Cables enter this 40 A breaker through six box terminals, so we need 600,000 bodies a year. Each must clamp one copper or aluminium conductor of 2.5 to 50 mm² (14 to 1/0 AWG) on to a copper tongue.

Heights are from the tongue's rear face. The tongue is 10.8 mm wide, 2.5 mm thick and 14 mm long, then widens to 14 mm. A steel nut, 11 mm wide and 14 mm long, lies on it up to 7 mm. An M4 screw from behind passes through the body and the tongue into this nut. The cable lies on the nut, and an M8 screw presses it from the front. Tightened to 5 N·m, that screw pushes with about 5/(0.2 × 0.008) = 3,100 N.

The case leaves a pocket 17.2 mm wide. Its ledge is 2.6 mm behind the tongue's rear face, and its inner end 14.1 mm from the tongue's tip. The front is open. The air is dry, at up to 40 °C.

Both cable metals have to be clamped, so I use tinned aluminium. It expands with an aluminium cable, and the tin keeps copper from touching bare aluminium.

The body has the same section along the cable's direction. It is therefore extruded as a hollow bar, sawn to 14 mm, the tongue's length, then drilled and tapped.

The opening is 11.6 mm wide around tongue and nut and narrows to 10.5 mm above them. The 11 mm nut cannot rise past that step. For the cable this leaves 10.5 × 10.4 mm; a stranded 1/0 AWG conductor is about 9.5 mm across.

The front wall is 8 mm thick, which gives the M8 screw 8/1.25 = 6.4 turns of thread in the soft metal. Beside the cable the walls are 3.25 mm thick. The rear wall is 2.5 mm, with a 4.5 mm hole for the M4 screw. At 17 mm, the body fits between the pocket's sides, which stop it turning as the cable is tightened.

CAD program (build123d, mm):

```python
"""Collar. Box lug for 14 to 1/0 AWG (UL 486); the opening of 10.5 x 10.4 takes the 50 mm2 gauges A9 and B9 of IEC 60947-1."""

from build123d import *

STRAP_T = 2.5
TONGUE_W = 10.8
COLLAR_L = 14
COLLAR_W = 17
COLLAR_H = 17.4
COLLAR_FLOOR = 2.5
COLLAR_ROOF = 8
NUT_T = 4.5
WIRE_W = 10.5
ON_FLOOR = (Align.CENTER, Align.CENTER, Align.MIN)


def outline(corners):
    """A face from (x, y) or (x, y, radius) corners."""
    anticlockwise = sum(a[0] * b[1] - a[1] * b[0] for a, b in zip(corners, corners[1:] + corners[:1])) > 0
    with BuildSketch() as face:
        Polygon(*[c[:2] for c in (corners if anticlockwise else corners[::-1])], align=None)
        for x, y, radius in [c for c in corners if len(c) == 3]:
            fillet(face.vertices().sort_by_distance((x, y, 0))[0], radius)
    return face.face()


def both_sides(half):
    return half + [(x, -y, *r) for x, y, *r in reversed(half)]


def oblong(x0, x1, width, y=0, *radius):
    return [(x, y + side * width / 2, *radius) for x, side in ((x0, -1), (x1, -1), (x1, 1), (x0, 1))]


COLLAR = [(y, z, r) for z, y, r in oblong(-COLLAR_FLOOR, COLLAR_H + COLLAR_ROOF, COLLAR_W, 0, 1.5)]
COLLAR_WINDOW = [(y, z, r) for z, y, r in both_sides([(0, TONGUE_W / 2 + 0.4, 0.4), (STRAP_T + NUT_T + 0.3, TONGUE_W / 2 + 0.4, 0.5),
                                                      (STRAP_T + NUT_T + 1.1, WIRE_W / 2, 0.5), (COLLAR_H, WIRE_W / 2, 0.9)])]

with BuildPart() as collar:
    extrude(Plane.YZ * outline(COLLAR), COLLAR_L / 2, both=True)
    extrude(Plane.YZ * outline(COLLAR_WINDOW), COLLAR_L / 2, both=True, mode=Mode.SUBTRACT)
    Hole(2.25)
    Cylinder(4, COLLAR_H + COLLAR_ROOF, align=ON_FLOOR, mode=Mode.SUBTRACT)

result = collar.part
```
